One wall closes the back of a clean cabinet's chamber and of the air box above. Behind it an 11.6 kg counterweight, 1278 mm wide, runs between guides. Measure from the cabinet's middle, the stand's top and the wall's chamber face.

Chamber width is 1290 mm; the roof's underside is 1173.5 mm up, its screws at ±180 and ±540 mm, 12.5 mm forward. The back panel lies 28.5 mm behind. Sheaves of 67 x 8 mm cross the wall at ±612 mm, their axles 1139 mm up and 11 mm forward.

Sockets with 42 mm bodies sit at ±470 mm, 237 mm up, each with four screws on a 38 mm square. Lamp leads pass at ±455 mm, 599 mm up; cables enter from the right, 400 and 520 mm up, all in 14 mm grommets. M6 bolts for the weight's upper stops: ±500 mm, 1135 mm up.

A rest 613 mm up must catch the weight if both ropes break: 114 N x 0.372 m = 42 J. Wiped with ethanol; 300 a year.

The wall needs a smooth front to wipe and a shaft behind it for the weight. Folding 1.5 mm DC01 sheet gives both: the side flanges turn back 27 mm and form the shaft's sides, 1287 mm apart, so the 1278 mm weight has 4.5 mm on each side for its guides. The sheet is laser cut, and powder coated after welding.

At the top a 24 mm flange turns forward for the roof's four screws. It ends at ±600 mm, short of the sheaves. These pass through slots 12 mm wide, open at the top, with 2 mm of room on either side; being open, they let the sheaves be lowered in.

The socket holes are 43 mm, the grommet holes 14 mm. Two of the latter are in the right flange, so those cables enter behind the wall and not through the chamber. Every cable hole lies below the weight's rest, out of the weight's path. Whether rest and wall survive the 42 J is to be settled by a drop test.

CAD program (OpenSCAD, mm):

```openscad
// Rear wall, drawn lying down with its chamber face up: x runs right from the cabinet's middle,
// y is the height above the stand's top, z runs forward from the chamber face.

$fn = 96;

WIDTH = 1460;
DEPTH = 620;
HEIGHT = 1850;
SHEET = 1.5;  // casing sheet
BEND = 1.5;  // inside radius
CORNER = SHEET + BEND;
PILOT = 3.3;
M6_CLEAR = 7.5;
GROMMET = 14;
SIDES = [-1, 1];
BASE = 675;
POST_W = 85;
INNER = WIDTH / 2 - POST_W;
REAR_Y = 590;
BACK_Y = DEPTH - SHEET;
TOP = HEIGHT - SHEET;  // under the roof
RIM = 14;  // how far the top flange's section reaches down from the wall's top edge
LIP = 24;  // flanges to screw
BUFFER = 15;
BRACKET_HOLES = [25, 11];
WEIGHT_STOP_X = 500;
ROPE_X = 612;
SHEAVE_D = 67;
SHEAVE_W = 8;
WEIGHT_TOP = 1765;
WEIGHT_OVERRUN = [2, 5];
UV_L = 895;
HOLDER_T = 14;
HOLDER_X = (UV_L + HOLDER_T) / 2 + 0.5;
SOCKET_X = 470;
SOCKET_H = 237;
SOCKET_D = 42;
SOCKET_SCREWS = [for (a = SIDES, b = SIDES) [a * 19, b * 19]];
UV_WIRES = [for (s = SIDES) [s * HOLDER_X, 599]];
REAR_WIRE_Y = 605;
REAR_WIRE_H = [400, 520];
ROOF_SCREW_X = [-540, -180, 180, 540];
ROOF_SCREW_IN = 14;
LIP_X = ROPE_X - 12;  // top flanges end short of the sheaves
STOP_Z = WEIGHT_TOP + WEIGHT_OVERRUN[1] + BUFFER;

tall = TOP - BASE;
deep = BACK_Y - SHEET - REAR_Y;
sockets = [for (s = SIDES) [s * SOCKET_X, SOCKET_H]];

function heading(p, i) = (p[i + 1] - p[i]) / norm(p[i + 1] - p[i]);
function left(v) = [-v[1], v[0]];

// One face of the sheet, inset to the left of the points; all bends are square left turns.
function face(p, radius, inset) = let (n = len(p) - 1) [
    p[0] + inset * left(heading(p, 0)),
    for (i = [1 : 1 : n - 1])
        let (u = heading(p, i - 1), v = heading(p, i), c = p[i] + radius * (v - u))
            for (k = [0 : 24])
                let (a = 90 * k / 24)
                    c + (radius - inset) * (sin(a) * u - cos(a) * v),
    p[n] + inset * left(heading(p, n - 1))
];

// Section of bent sheet; the metal lies to the left of the points.
module section(points, radius = CORNER, t = SHEET) {
    outside = face(points, radius, 0);
    inside = face(points, radius, t);
    polygon(concat(outside, [for (i = [len(inside) - 1 : -1 : 0]) inside[i]]));
}

// Round holes through the sheet that lies at the XY plane.
module holes(places, d, depth = 2 * CORNER) {
    for (p = places)
        translate([p[0], p[1], 0])
            cylinder(d = d, h = depth, center = true);
}

module sheave_slots(top) {
    for (s = SIDES) {
        translate([s * ROPE_X, top, 0])
            cube([SHEAVE_W + 4, 2 * SHEAVE_D + 8, 2 * CORNER], center = true);
        // bend reliefs
        translate([s * (LIP_X + SHEET), top, 0])
            cube([2 * SHEET, 2 * CORNER + 2 * SHEET, 2 * CORNER], center = true);
    }
}

difference() {
    union() {
        translate([0, tall - CORNER, 0])
            rotate([90, 0, 0])
                linear_extrude(height = tall - CORNER)
                    section([[INNER, -deep], [INNER, 0], [-INNER, 0], [-INNER, -deep]]);
        rotate([90, 0, 90])
            linear_extrude(height = 2 * LIP_X, center = true)
                section([[tall - RIM, -SHEET], [tall, -SHEET], [tall, LIP - SHEET]]);
    }
    sheave_slots(tall);
    holes(sockets, SOCKET_D + 1);
    holes([for (s = SIDES) [s * WEIGHT_STOP_X, STOP_Z + BRACKET_HOLES[0] - BASE]], M6_CLEAR);
    holes([for (p = sockets, q = SOCKET_SCREWS) p + q], PILOT);
    holes(UV_WIRES, GROMMET);
    translate([INNER, 0, 0])
        rotate([90, 0, 90])
            holes([for (h = REAR_WIRE_H) [h, REAR_Y - REAR_WIRE_Y]], GROMMET);
    translate([0, tall, 0])
        rotate([90, 0, 0])
            holes([for (x = ROOF_SCREW_X) [x, ROOF_SCREW_IN - SHEET]], PILOT);
}
```
